- Stiffens the side of a generator's steel base where a lifting post is bolted on.
- Datum: the side's inner face and the underside of its top flange. The flange reaches 77 mm inward; the floor, 1.5 mm sheet, lies 298 mm below it. The bends have a 3 mm inside radius.
- Two of these stand at each post, one at each end of a 140 mm long, 12.7 mm thick plate under the flange.
- Each post pulls up with 6.15 kN, 97 mm inward of the side's inner face, so it also tries to twist the side.
- The floor's sealing seam along the side must run through without a break.
- Fuel and oil may stand on the floor.
- 1,200 a year, all alike.

The pull is off the side's plane, so each piece gets half of 6.15 kN x 97 mm, about 300 N m. It has to run the full 298 mm from flange to floor and turn that moment into a small pair of forces, about 1 kN each.

Plate 4.76 mm thick and 73 mm wide does it, ending 4 mm short of the flange's edge. At the top, a 6 mm corner cut clears the side's bend and leaves 67 mm. The stress there is 300,000 / 3,590 = 84 MPa in S235.

A bare edge would load the thin floor along a line. The lower end is therefore folded into a foot about 42 mm long, which spreads the force. A notch, 8 mm wide and 24 mm high, lets the floor's seam pass. Laser and brake make the whole piece with one bend.

The part in build123d (millimetres):

```python
"""Base gusset. A pair leads the lifting frame's pull into the whole depth of the base's side, and its twist into the floor"""

from math import radians, sin, tan
from build123d import *

SKIN = 1.52
SHEET = 1.9
BASE_T = 2.66
RAIL_T = 3.42
PLATE = 4.76
THICK = 6.35
BEND_R = {SKIN: 1.5, SHEET: 2, BASE_T: 3, RAIL_T: 4, PLATE: 5, THICK: 8}
BASE_Z = 635
BASE_H = 305
BASE_TOP_FLANGE = 80
BASE_TOP = BASE_Z + BASE_H
FLOOR_TOP = BASE_Z + BASE_T + SKIN
GUSSET_W = BASE_TOP_FLANGE - BASE_T - 4
GUSSET_FOOT = 40
Z = Vector(0, 0, 1)
CUT = Mode.SUBTRACT


def level(z):
    return Plane.XY.offset(z)


def wall(y):
    """x and z; what is drawn here grows toward -y."""
    return Plane.XZ.offset(-y)


def station(x):
    """y and z; what is drawn here grows toward +x."""
    return Plane.YZ.offset(x)


def run_of(points, radii, closed):
    """Lines from point to point, with an arc of the given radius at each corner."""
    stops = []
    for k, (corner, r) in enumerate(zip(points, radii)):
        if not r:
            stops.append([corner])
            continue
        back, ahead = (points[k - 1] - corner).normalized(), (points[(k + 1) % len(points)] - corner).normalized()
        half = radians(back.get_angle(ahead)) / 2
        stops.append([corner + back * (r / tan(half)), corner + (back + ahead).normalized() * (r / sin(half) - r), corner + ahead * (r / tan(half))])
    edges = []
    for here, there in zip(stops, stops[1:] + stops[:1] * closed):
        if len(here) == 3:
            edges.append(Edge.make_three_point_arc(*here))
        if (there[0] - here[-1]).length > 1e-4:
            edges.append(Edge.make_line(here[-1], there[0]))
    return Wire(edges)


def outline(points, plane=Plane.XY):
    """A closed sketch; a third number rounds that corner."""
    if sum(a[0] * b[1] - a[1] * b[0] for a, b in zip(points, [*points[1:], points[0]])) < 0:
        points = points[::-1]
    return plane * Face(run_of([Vector(p[0], p[1]) for p in points], [p[2] if len(p) > 2 else 0 for p in points], True))


def oblong(u0, u1, v0, v1, r=0, plane=Plane.XY):
    return outline([(u0, v0, r), (u1, v0, r), (u1, v1, r), (u0, v1, r)], plane)


def strip(points, t, plane=Plane.XY, r=None):
    """The section of folded sheet. The points follow one face, with the metal on the left; a third number is that bend's inside radius."""
    corners = [Vector(p[0], p[1]) for p in points]
    lefts = [Z.cross(b - a).normalized() for a, b in zip(corners, corners[1:])]
    near, far = [], []
    for k, (point, corner) in enumerate(zip(points, corners)):
        before, after = lefts[max(k - 1, 0)], lefts[min(k, len(lefts) - 1)]
        turn = before.cross(after).Z
        inside = point[2] if len(point) > 2 else r or BEND_R[t]
        radii = (0, 0) if abs(turn) < 1e-9 else (inside + t, inside) if turn > 0 else (inside, inside + t)
        across = corner + (before + after) * (t / (1 + before.dot(after)))
        near.append((corner.X, corner.Y, radii[0]))
        far.append((across.X, across.Y, radii[1]))
    return outline(near + far[::-1], plane)


def block(x0, x1, y0, y1, z0, z1, mode=Mode.ADD):
    extrude(oblong(x0, x1, y0, y1, 0, level(z0)), z1 - z0, mode=mode)


foot = FLOOR_TOP + BASE_T - BASE_TOP
with BuildPart() as p:
    extrude(strip([(-PLATE / 2, 0), (-PLATE / 2, foot), (GUSSET_FOOT, foot)], PLATE, wall(0)), -GUSSET_W)
    extrude(outline([(0, -6), (6, 0), (0, 0)], station(0)), PLATE, both=True, mode=CUT)  # the top corner clears the side's upper bend; the notch below clears the lower bend and the floor's seam
    block(-PLATE, GUSSET_FOOT, 0, 8, foot, foot + 24, CUT)

result = p.part
```
